- Half of a knee hinge on a leg-exercising machine. Each machine has a left and a right hinge, and each hinge joins a thigh tube to a calf tube.
- Datum: the hinge axis and the plane that holds both tubes' axes. The tubes are 25 mm outside and start 32 mm from the hinge axis.
- Pivot: a 10 mm pin in flanged bushes, 12 mm outside, 7 mm long, flange 18 × 1 mm. A 1 mm thrust washer lies between the halves.
- Motion: 0 to 120°, with hard stops 2° beyond each end.
- If the controls fail, the stalled drive loads the stops of each hinge with 100 N m.
- The patient's leg is alongside: nothing may stand more than 22 mm from the datum plane, and no fingers may reach the works.
- Tubes must come off for repair and go back at the same angle.
- 4,000 a year; there is money for one small hard tool.

One tool has to make every half, so the halves are identical and face each other. Each is a 58 mm cup with a tube socket centred on the joint plane. The socket passes outside the other half's disc, which keeps both tubes in line. At the 122° stop the two 32 mm sockets still clear by about 1 mm.

At 4,000 a year I die-cast it in A380, with 2° of draft, walls of about 3 mm and a 4.5 mm floor. The bush bore and the 25.1 mm socket are reamed. Two M4 threads under the socket take dog-point screws that lock the tube's angle.

Each half holds a 6 mm stop pin 19 mm from the axis and has a curved slot for its partner's pin. Two pins share 100 N m, so each takes 2,630 N, about 110 MPa on 4 mm of slot wall. Two M3 bosses, 42 mm apart, hold a sheet cap over the cup.

The model, in FreeCAD:

```python
"""Knee half."""

import math
import FreeCAD as App
import Part
from FreeCAD import Vector

SIDES = (-1, 1)
X, Y, Z = Vector(1, 0, 0), Vector(0, 1, 0), Vector(0, 0, 1)
PITCH = {2: 0.4, 3: 0.5, 4: 0.7, 5: 0.8, 6: 1, 8: 1.25, 12: 1.5}
KNEE_STOPS = (-2, 122)
LINK_D = 25
SLIP = 0.1
KNEE_D, KNEE_H, KNEE_FACE, KNEE_FLOOR, KNEE_WALL, KNEE_DRAFT = 58, 16.5, 0.5, 5, 3, 2
SOCKET_D, SOCKET_END, SOCKET_FLOOR, SOCKET_NECK = 32, 52, 32, [(24, 12.5), (30, 16)]
SOCKET_SCREWS = (38, 47)
KNEE_BOSS_D = 19
KNEE_BOSS_H = 8
KNEE_BORE = 12
STOP_R, STOP_ANGLE, STOP_D, STOP_BOSS, STOP_PLAY = 19, 60, 6, 12, 0.4
CAP_HOLES = 42


def polar(r, angle):
    return Vector(r * math.cos(math.radians(angle)), r * math.sin(math.radians(angle)), 0)


def bore(at, along, d, depth, kind="drill", mouth=0):  # kind: drill, ream, tap or tap through
    """Tools for one hole. A blind thread has its core hole three pitches deeper."""
    tools = [Part.makeCylinder(d / 2, depth, at, along)]
    if kind == "tap":
        tools.append(Part.makeCylinder((d - PITCH[d]) / 2, depth + 3 * PITCH[d], at, along))
    if mouth:
        tools.append(Part.makeCone(mouth / 2, d / 2, (mouth - d) / 2, at, along))
    return tools


KNEE_BORES = [
    bore(Vector(0, 0, KNEE_BOSS_H), -Z, KNEE_BORE, KNEE_BOSS_H, "ream", KNEE_BORE + 0.8),
    bore(polar(STOP_R, STOP_ANGLE) + Vector(0, 0, KNEE_H), -Z, STOP_D, KNEE_H),
    *(bore(Vector(side * CAP_HOLES / 2, 0, KNEE_H), -Z, 3, 7.5, "tap") for side in SIDES),
]
SOCKET_BORE = bore(Vector(SOCKET_END, 0, 0), -X, LINK_D + SLIP, SOCKET_END - SOCKET_FLOOR, "ream", LINK_D + SLIP + 1)
SOCKET_TAPS = [bore(Vector(x, -SOCKET_D / 2, 0), Y, 4, SOCKET_D / 4, "tap through") for x in SOCKET_SCREWS]


def slot_outline(z, w):
    """Arc slot of half width w."""
    start = 180 - STOP_ANGLE + KNEE_STOPS[0]
    end = start + KNEE_STOPS[1] - KNEE_STOPS[0]
    middle = (start + end) / 2
    arcs = [
        Part.Arc(polar(STOP_R + w, start), polar(STOP_R + w, middle), polar(STOP_R + w, end)),
        Part.Arc(polar(STOP_R + w, end), polar(STOP_R, end) + polar(w, end + 90), polar(STOP_R - w, end)),
        Part.Arc(polar(STOP_R - w, end), polar(STOP_R - w, middle), polar(STOP_R - w, start)),
        Part.Arc(polar(STOP_R - w, start), polar(STOP_R, start) + polar(w, start - 90), polar(STOP_R + w, start)),
    ]
    return Part.Wire([arc.toShape() for arc in arcs]).translated(Vector(0, 0, z))


def knee_slot():
    """The other half's stop pin runs in it, from a straight leg to the deepest bend."""
    w = (STOP_D + STOP_PLAY + 0.2) / 2
    depth = KNEE_FLOOR - 0.2
    top = slot_outline(KNEE_FACE + depth, w - depth * math.tan(math.radians(KNEE_DRAFT)))
    return Part.makeLoft([slot_outline(KNEE_FACE, w), top], True, True)


def room_outline(z, grow):
    """Round room with notches for the cap screw bosses and the stop pin boss, its walls moved out by grow."""
    r = KNEE_D / 2 - KNEE_WALL - 0.5 + grow
    notches = [  # angle, distance of the round end's centre, half width
        (0, CAP_HOLES / 2, 4 - grow),
        (STOP_ANGLE, STOP_R, STOP_BOSS / 2 - grow),
        (180, CAP_HOLES / 2, 4 - grow),
    ]
    mouths = [math.degrees(math.asin(w / r)) for _, _, w in notches]
    edges = []
    for i, (angle, centre, w) in enumerate(notches):
        low = polar(centre, angle) - polar(w, angle + 90)
        high = polar(centre, angle) + polar(w, angle + 90)
        leave = angle + mouths[i]
        following = (i + 1) % len(notches)
        enter = notches[following][0] - mouths[following]
        if following == 0:
            enter += 360
        edges += [
            Part.LineSegment(polar(r, angle - mouths[i]), low).toShape(),
            Part.Arc(low, polar(centre - w, angle), high).toShape(),
            Part.LineSegment(high, polar(r, leave)).toShape(),
            Part.Arc(polar(r, leave), polar(r, (leave + enter) / 2), polar(r, enter)).toShape(),
        ]
    return Part.Wire(edges).translated(Vector(0, 0, z))


def knee_casting():
    """One half of a knee as it leaves the die, without its cored holes: a cup with a tube socket. Two of them face each other."""
    lean, height = math.tan(math.radians(KNEE_DRAFT)), KNEE_H - KNEE_FACE

    room = Part.makeLoft([room_outline(KNEE_FLOOR, 0), room_outline(KNEE_FLOOR + height, height * lean)], True, True)
    room = room.cut(
        Part.makeCone(KNEE_BOSS_D / 2, KNEE_BOSS_D / 2 - 0.3, KNEE_BOSS_H - KNEE_FLOOR, Vector(0, 0, KNEE_FLOOR))
    )
    room = room.makeFillet(0.8, [e for e in room.Edges if e.BoundBox.ZMax < KNEE_FLOOR + 0.01])

    points = [(SOCKET_NECK[0][0], 0), *SOCKET_NECK, (SOCKET_END, SOCKET_D / 2), (SOCKET_END, 0)]
    profile = Part.makePolygon([Vector(x, y, 0) for x, y in points + points[:1]])
    half = Part.Face(profile).revolve(Vector(0, 0, 0), X, 360)
    half = half.cut(
        Part.makeCone(
            KNEE_D / 2 + 0.5 + 2 * height * lean, KNEE_D / 2 + 0.5, 2 * height, Vector(0, 0, KNEE_FACE - 2 * height)
        )
    )
    half = half.fuse(Part.makeCone(KNEE_D / 2, KNEE_D / 2 - height * lean, height, Vector(0, 0, KNEE_FACE)))
    half = half.removeSplitter()
    return half.cut(room).cut(knee_slot())


half = knee_casting()
for tools in [*KNEE_BORES, SOCKET_BORE, *SOCKET_TAPS]:
    for tool in tools:
        half = half.cut(tool)

result = half.removeSplitter()
Part.show(result)
```
